A security camera needs a dark, glossy front that shows only its lens and lamps. The plate lies in a recess of the head, glued on top of a clear pane, with 1 mm left to the rim. With the lens axis as datum, the recess is 60.5 mm wide; it reaches 31 mm up, and 21 mm down at 19 mm to either side, but only 14.3 mm down on the centre line, above a sensor. A lens ring of 21 mm stands in the middle. The pane has raised eyes 1 mm high that must end flush: six of 9.6 mm at (±20.9, ±10.7) and (±22.3, 0), and two of 2.4 mm at (±13.1, 20.6). The pane stops 27.8 mm above the axis. Sun, rain and fingers reach the plate.

Polycarbonate, moulded in polished steel, gives the gloss without paint and survives knocks. It has to be a black, UV-stabilised grade, as plain polycarbonate dulls and turns brittle in the sun. At 1 mm thick the plate fills the recess to the rim, and the pane's eyes come up level with its face.

The outline is the recess's own, about 0.5% smaller, which leaves roughly 0.15 mm at the sides. The hole for the lens ring is 21.3 mm, 0.15 mm clear all round. The lamp holes are 9.8 mm and the small ones 2.6 mm, each 0.1 mm clear of its eye, so the gaps read as fine lines.

A gate mark would spoil the front or the fitted edge. It goes on the back instead, 29.3 mm above the axis: the pane ends at 27.8 mm, so a stub there has room and stays out of sight. With no ribs or steps behind it, the face has nothing to cause sink marks.

The model, in CadQuery:

```python
"""Face plate."""

import cadquery as cq

PLATE_EDGE = [(0, 30.8), (11.8, 29.2), (21.7, 23.6), (28, 14.1), (30.1, 0), (28.9, -11), (25.5, -17.7), (19, -20.9), (12, -19.8), (6, -15.8), (0, -14.2)]
GLAZING_T = 1
RING_D = 21
CUPS = [(20.9, 10.7), (22.3, 0), (20.9, -10.7)]
CUP_D = 9.8
LAMPS = [(s * x, y) for s in (-1, 1) for x, y in CUPS]
STATUS, STATUS_D = [(-13.1, 20.6), (13.1, 20.6)], 2.6

points = PLATE_EDGE + [(-x, y) for x, y in PLATE_EDGE[-2:0:-1]]

plate = (
    cq.Workplane("XY")
    .spline(points[::-1], periodic=True, makeWire=True)
    .extrude(GLAZING_T)
    .pushPoints([(0, 0)])
    .circle((RING_D + 0.3) / 2)
    .cutThruAll()
    .pushPoints(LAMPS)
    .circle(CUP_D / 2)
    .cutThruAll()
    .pushPoints(STATUS)
    .circle(STATUS_D / 2)
    .cutThruAll()
)

result = plate
```
